Job: tie the bow floor of an underwater vehicle to the deck above it, near the floor's after edge. Both are polypropylene plates, 20 mm thick, with 186 mm between their facing sides. Each has a 6.6 mm hole on the post's axis, counterbored from its far side to leave 12 mm, so M6 screws, each with a 12 mm washer, come in from above and from below and reach about 21 mm past the plate.

When the grab at the bow holds 5 kg, the floor tips about its forward screws and pushes up on the post with about 55 N. A knock can pull as hard. A cross beam stands 23 mm aft of the post's axis. Forward of the post, the foot of the camera tilt's clamp hangs 16 mm down from the deck and comes within 12.4 mm of the axis.

Sea water all round, no upkeep. The vehicle carries ballast anyway, so half a kilogram here is no concern. Quantity: twelve a year.

At 55 N strength is no issue; what counts is how the ends sit on soft plastic. A solid round bar of 20 mm gives each end a ring of about 230 mm² around the hole. If a screw is tightened to 2 kN, the polypropylene sees 8.6 MPa there, but 25 MPa under the screw's washer, which bears on only 79 mm² and would sink in with time. So the screws are tightened to 0.7 kN, with about 0.8 N m: that makes 9 MPa under the washer and 3 MPa under the bar, and is still far more than the 55 N. The bar also keeps 13 mm clear of the cross beam and 2.4 mm clear of the clamp's foot, which leaves no room for a much thicker one.

It is turned from stainless 316 to 186 mm, so deck and floor stay parallel when both screws are tight. Each end has an M6 thread 25 mm long, drilled 2 mm deeper. The screw reaches in about 21 mm, so it clamps the plate before it runs out of thread. The rims have a 0.8 mm chamfer so that they do not cut into the plates. A tube would save weight that nobody needs, and would want threaded plugs.

CAD program (FreeCAD, mm):

```python
"""Floor post."""

import FreeCAD as App
import Part
from FreeCAD import Vector

PLATE = 20
DECK_Z, FLOOR_Z = 218, 12  # undersides
FLOOR_TOP = FLOOR_Z + PLATE
POST_D = 20
PITCH = {2.5: 0.45, 3: 0.5, 4: 0.7, 5: 0.8, 6: 1, 8: 1.25, 10: 1}
UP, DOWN = Vector(0, 0, 1), Vector(0, 0, -1)


def tapped(at, along, d, length):
    """A tapped hole to cut, ending in the drill's point."""
    r = d / 2
    core = r - PITCH[d] / 2
    depth = length + 2 * PITCH[d]
    thread = Part.makeCylinder(r, length, at, along)
    drilled = Part.makeCylinder(core, depth, at, along)
    point = Part.makeCone(core, 0, 0.6 * core, at + along * depth, along)
    return thread.multiFuse([drilled, point]).removeSplitter()


def bar(r, length, edge=0.8):
    """A round bar standing on z = 0, chamfered at both ends."""
    rod = Part.makeCylinder(r, length)
    return rod.makeChamfer(edge, [e for e in rod.Edges if isinstance(e.Curve, Part.Circle)])


POST_H = DECK_Z - FLOOR_TOP
POST_HOLES = [tapped(Vector(0, 0, POST_H), DOWN, 6, 25), tapped(Vector(0, 0, 0), UP, 6, 25)]

post = bar(POST_D / 2, POST_H)
for hole in POST_HOLES:
    post = post.cut(hole)

result = post.removeSplitter()
Part.show(result)
```
